Design the closure for the main filling opening of a 50 L crop-chemical tank on a drone. The operator wears wet gloves and opens it before every flight.

Heights are from the neck's top face, up positive:
- Neck: HDPE, 100 mm bore, male thread 116 mm × 3 mm pitch from 0 to −15.5 mm. Below it is a 122 mm flange whose top is at −20 mm.
- Seal: a flat rubber ring 101 × 115 mm, 2 mm thick, to be squeezed to 1.7 mm.
- A bought breather valve with an M10 shank, 8 mm long, must sit in the middle.
- The neck leans 12°, and liquid sloshes against the closure in flight.
- It must resist the chemicals and sunlight.
- Need: 300 a year.

Polypropylene withstands the usual crop chemicals, and in black it stands the sun. An internal thread of 116 mm would need an unscrewing mould, which 300 caps a year don't repay, so I turn the cap from bar and mill the grips.

The outside is 132 mm. Fourteen flutes, 2.5 mm deep, give a wet glove hold and leave 5.5 mm of wall outside the nominal thread. A bar 24 mm wide and 5 mm high across the top gives more purchase on a stuck cap.

The bar has a second use. The top is 4 mm thick, too little for the breather's 8 mm shank; through the bar the M10 thread is 9 mm long.

Inside, a relief 1 mm over the thread's diameter lets the tool run out and makes room for the gasket. The rim stops 1.5 mm above the neck's flange, so the cap closes on the seal first.

CAD program (FreeCAD, mm):

```python
"""Filler cap. z = 0 is the neck's seat, the underside of its flange, 24 mm below the neck's top face; z points up."""

import FreeCAD as App
import Part
from FreeCAD import Vector

FILLER = dict(thread=116, pitch=3, high=24, cap=132, flutes=14)
NECK_FLANGE_T = 4
GASKET_SET = 1.7
CAP_T = 4
CAP_BAR = (24, 5)


def turned(corners):
    """Revolves corners (diameter, z) about z."""
    points = [Vector(0, d / 2, z) for d, z in corners]
    face = Part.Face(Part.makePolygon(points + points[:1]))
    return face.revolve(Vector(0, 0, 0), Vector(0, 0, 1), 360)


CAP_RIM, CAP_FLUTE_R, CAP_FLUTE_DEEP, BREATHER_D = NECK_FLANGE_T + 1.5, 8, 2.5, 10


def cap_levels(neck):
    """A cap's ceiling and top, above the seat of its neck."""
    return neck["high"] + GASKET_SET, neck["high"] + GASKET_SET + CAP_T


def cap_blank(neck, bar):
    ceiling, top = cap_levels(neck)
    relief = ceiling - 1.5 * neck["pitch"]
    blank = turned([
        (neck["thread"], CAP_RIM),
        (neck["cap"], CAP_RIM),
        (neck["cap"], top - 3),
        (neck["cap"] - 6, top),
        (neck["cap"] - 14, top),
        (neck["cap"] - 24, top + bar),
        (0, top + bar),
        (0, ceiling),
        (neck["thread"] + 1, ceiling),
        (neck["thread"] + 1, relief),
        (neck["thread"], relief),
    ])
    flute = Part.makeCylinder(
        CAP_FLUTE_R, top - CAP_RIM - 5,
        Vector(neck["cap"] / 2 + CAP_FLUTE_R - CAP_FLUTE_DEEP, 0, CAP_RIM + 5))
    flutes = [flute.rotated(Vector(0, 0, 0), Vector(0, 0, 1), 360 * k / neck["flutes"])
              for k in range(neck["flutes"])]
    return blank.cut(flutes)


wide, high = CAP_BAR
top = cap_levels(FILLER)[1]
cap = cap_blank(FILLER, high)
for y in (wide / 2, -70):
    cap = cap.cut(Part.makeBox(140, 70 - wide / 2, high, Vector(-70, y, top)))
cap = cap.cut(Part.makeCylinder(BREATHER_D / 2, top + high))

result = cap.removeSplitter()
Part.show(result)
```
